A removable hatch closes the back of a robot's moulded HDPE base. Its screws need threads that last, and this part backs them up from inside the wall.

From the hatch's middle:
- The hatch is 344 x 200 mm. The opening in the wall is 304 x 160 mm and must stay free.
- Six M4 screws: at 164 mm left and right and 92 mm up and down, and at 92 mm up and down on the middle line.
- Each thread is a hexagonal blind rivet nut, 5.9 mm across flats, for a total grip of 4.5 to 6.5 mm. It passes a round 7 mm hole in the wall.
- The wall is 4 mm thick, and its inner face may ripple by 0.7 mm.
- HDPE creeps under clamping; the nuts must still not spin after years of service.
- 30 a year.

Plastic alone can't hold these nuts against turning, because it creeps away from them. Metal behind the wall can. I give it six hexagonal holes, 6 mm across flats, so that each nut is locked by its shape and not by friction.

The grip limits the thickness. Wall and ripple take up to 4.7 mm of the 6.5 mm allowed, so 1.8 mm is left; 1.52 mm aluminium sheet fits. At the other end 4 + 1.52 = 5.52 mm is well above the nut's minimum.

One closed ring, rather than six washers, holds all nuts at their pitch and stiffens the edge of the opening. It has the hatch's outline outside and the 304 x 160 mm opening inside, which makes a band 20 mm wide. The setting of the nuts clamps it to the wall, so it needs no other fixing.

Laser cutting makes the hexagons as easily as round holes. 5052 needs no coating here.

The part in CadQuery (millimetres):

```python
"""Hatch frame."""

import math

import cadquery as cq

SIDES = (-1, 1)
CORNERS = [(sx, sy) for sy in SIDES for sx in SIDES]
LIGHT_SHEET = 1.52
RIVET_NUT_HOLE = {4: 6, 6: 9}
grid = lambda w, h: [(sx * w / 2, sy * h / 2) for sx, sy in CORNERS]
HATCH = (200, 344, 344, 10)
HATCH_SCREWS = grid(328, 184) + [(0, s * 92) for s in SIDES]
COVER_LEDGE = 20
LEDGE_R = 8


def cover_outline(cover, grow=0):
    tall, below, above, radius = cover
    points = [
        (-below / 2 - grow, -tall / 2 - grow),
        (below / 2 + grow, -tall / 2 - grow),
        (above / 2 + grow, tall / 2 + grow),
        (-above / 2 - grow, tall / 2 + grow),
    ]
    return cq.Sketch().polygon(points + points[:1]).vertices().fillet(radius + grow).reset()


def cover_opening(cover, ledge):
    """The opening behind a cover: it leaves a ledge all round."""
    return cover_outline((*cover[:3], ledge + LEDGE_R), -ledge)


outline = cover_outline(HATCH)
nuts = HATCH_SCREWS
d = 4
window = cover_opening(HATCH, COVER_LEDGE)

plate = cq.Workplane("XY").placeSketch(outline).extrude(LIGHT_SHEET)
plate = plate.cut(cq.Workplane("XY").placeSketch(window).extrude(LIGHT_SHEET))
plate = plate.cut(
    cq.Workplane("XY")
    .pushPoints(nuts)
    .polygon(6, RIVET_NUT_HOLE[d] / math.cos(math.pi / 6))
    .extrude(LIGHT_SHEET)
)

result = plate
```
